We need a packing piece under each gearbox of the motion platform. It lifts the gearbox so that the rod end on its crank clears the floor: with the crank straight down, 13 mm are left, and I don't want less.

Datum: x from the module's middle, y from its centreline, z from the floor. The gearbox's two foot rails have their undersides at z 49 and cover y 62 to 100 on each side, x 555 to 788. Below them lie two folded sheet flanges, top faces at z 41, flat from y 62 to 101; beyond that their bends rise. Four M14 bolts clamp everything at x 590 and 740, y ±84.

The crank's rod loads the gearbox with up to 23 kN, 267 mm off the centreline. Yearly need: 240.

The gap between flanges and rails is 8 mm, so 8 mm S235 plate fills it as it comes, with no machining. Two loose strips would do the same job, but each could slip out of place before its bolts are in. One plate keeps all four holes in place and is a single piece to handle.

It is laser-cut, 230 × 200 mm. The 200 mm width ends 1 mm before the flanges' bends begin; any wider and it would ride up on them. It covers the full 38 mm width of both rails. The 15.5 mm holes clear the M14 bolts. The middle carries nothing, so a 170 × 100 mm window with 20 mm corners takes it out and saves about 1 kg.

The part in CadQuery (millimetres):

```python
"""Gearbox seat."""

import cadquery as cq

CLEAR = {4: 4.5, 5: 5.5, 6: 6.6, 8: 9, 10: 11, 12: 13.5, 14: 15.5, 16: 17.5, 20: 22}
SEAT_T = 8
FOOT_WINDOW = (665, 170, 100)  # middle, length, width
BOX_Z = 49
BOX_RAIL = 100
BOX_BOLT_Y = 84
FOOT_BOLTS = [(x, y) for x in (590, 740) for y in (-BOX_BOLT_Y, BOX_BOLT_Y)]

base = cq.Workplane("XY", origin=(0, 0, BOX_Z - SEAT_T))

window = (
    base.center(FOOT_WINDOW[0], 0)
    .rect(*FOOT_WINDOW[1:])
    .extrude(SEAT_T)
    .edges("|Z")
    .fillet(20)
)
bolts = base.pushPoints(FOOT_BOLTS).circle(CLEAR[14] / 2).extrude(SEAT_T)

seat = (
    base.center(FOOT_WINDOW[0], 0)
    .rect(230, 2 * BOX_RAIL)
    .extrude(SEAT_T)
    .edges("|Z")
    .fillet(10)
    .cut(window)
    .cut(bolts)
)

result = seat
```
